This gear passes the base motor's torque into a hollow reducer. Datum is the reducer's input face, with heights measured upward.

- Input: 190 mm across, with a central recess 120 mm in diameter and 5 deep, and six M8 threads, 16 deep, on a 170 mm circle.
- Motor pinion: 24 teeth, module 2.5, with its axis 150 mm away and its teeth from 21 to 53 mm.
- Steadying bearing: 120 × 150 × 16 mm, from 59 to 75 mm. It is pressed on at the bench, before the gear goes onto the reducer.
- A fixed sleeve of 100 mm diameter stands in the middle and must not be touched.

The reducer's limit corresponds to about 200 N m here, at up to 500 rpm in both directions, in fluid grease. The ratio has to be 4:1.

A ratio of 4:1 on a 24-tooth pinion gives 96 teeth, and the pitch diameter of 240 mm suits the 150 mm centre distance. At 200 N m the teeth carry 200 / 0.12 = 1.7 kN. On a 28 mm face that bends them with about 53 MPa, so wear matters more than strength. Hence case-hardened 16MnCr5, hobbed and then ground.

The teeth run from 23 to 51 mm, within the pinion's. Below them a 190 mm body sits on the input, centred by a spigot 4 mm long. Above, a 128 mm shoulder stops the bearing on its 120 mm hub.

The six screw holes go down through the toothed disc, with counterbores 15 mm wide and 9 deep. Their inner edges lie on 155 mm, outside the 150 mm bearing, so a key still reaches the screws with the bearing in place. The bore of 106 mm clears the sleeve by 3 mm.

CAD program (CadQuery, mm):

```python
"""Centre gear."""

import math
import cadquery as cq

LEAD = 0.5  # lead-in chamfer
SLIP = 0.06  # comes off a shaft or pilot that slides into its bore
GRIP = 0.012
CLEARANCE = {8: 9}
SINK_D = {8: 15}
BACKLASH = 0.05

J1_LENGTH, J1_HOLLOW_D, J1_INPUT_D = 112, 106, 190
J1_FACE = 245  # the reducer's output
J1_MODULE, J1_TEETH, J1_GEAR_Z, J1_GEAR_W = 2.5, (24, 96), 386, 28
CENTRE_BEARING = (120, 150, 16)
CENTRE_BEARING_Z = 422


def polar(r, angle):
    return r * math.cos(math.radians(angle)), r * math.sin(math.radians(angle))


def half_tooth(module, teeth, r):
    """Half the angle, in radians, that an involute tooth of 20 degrees covers at radius r."""
    pitch, alpha = module * teeth / 2, math.radians(20)
    beta = math.acos(min(1, pitch * math.cos(alpha) / r))
    return (math.pi * module / 2 - BACKLASH) / (2 * pitch) + math.tan(alpha) - alpha - math.tan(beta) + beta


def tooth_gaps(module, teeth, start, end):
    """The gaps to cut into the blank; a tooth stands on +x."""
    root, tip = module * (teeth / 2 - 1.25), module * (teeth / 2 + 1) + 0.5
    middle = (root + tip) / 2

    def at(r, side):
        return polar(r, 180 / teeth + side * (180 / teeth - math.degrees(half_tooth(module, teeth, r))))

    gap = (
        cq.Workplane("XY", origin=(0, 0, start - 0.1))
        .moveTo(*at(root, -1))
        .threePointArc(at(middle, -1), at(tip, -1))
        .lineTo(*at(tip, 1))
        .threePointArc(at(middle, 1), at(root, 1))
        .close()
        .extrude(end - start + 0.2)
        .val()
    )
    return cq.Workplane("XY").polarArray(0, 0, 360, teeth).eachpoint(lambda loc: gap.moved(loc))


def tip_r(module, teeth):
    return module * (teeth / 2 + 1)


J1_INPUT_Z = J1_FACE + J1_LENGTH + 6
J1_GEAR_R = tip_r(J1_MODULE, J1_TEETH[1])
CENTRE_HUB_D = CENTRE_BEARING[0] + GRIP

# heights above the reducer's input
gear_z = J1_GEAR_Z - J1_INPUT_Z
gear_top = gear_z + J1_GEAR_W
bearing_z = CENTRE_BEARING_Z - J1_INPUT_Z
gear_end = bearing_z + CENTRE_BEARING[2]
pilot_r = 60 - SLIP / 2

blank = (
    cq.Workplane("XZ")
    .polyline([
        (J1_HOLLOW_D / 2, -4),
        (pilot_r - LEAD, -4),
        (pilot_r, -4 + LEAD),
        (pilot_r, 0),
        (J1_INPUT_D / 2 - LEAD, 0),
        (J1_INPUT_D / 2, LEAD),
        (J1_INPUT_D / 2, gear_z),
        (J1_GEAR_R, gear_z),
        (J1_GEAR_R, gear_top),
        (64, gear_top),
        (64, bearing_z),
        (CENTRE_HUB_D / 2, bearing_z),
        (CENTRE_HUB_D / 2, gear_end - 1),
        (CENTRE_HUB_D / 2 - 1, gear_end),
        (J1_HOLLOW_D / 2, gear_end),
    ])
    .close()
    .revolve(360, (0, 0, 0), (0, 1, 0))
)

result = (
    blank
    .cut(tooth_gaps(J1_MODULE, J1_TEETH[1], gear_z, gear_top))
    # the screws stand outside the bearing, which is pressed on first
    .copyWorkplane(cq.Workplane("XY", origin=(0, 0, gear_top)))
    .polarArray(170 / 2, 30, 360, 6)
    .cboreHole(CLEARANCE[8], SINK_D[8], 9)
)
```
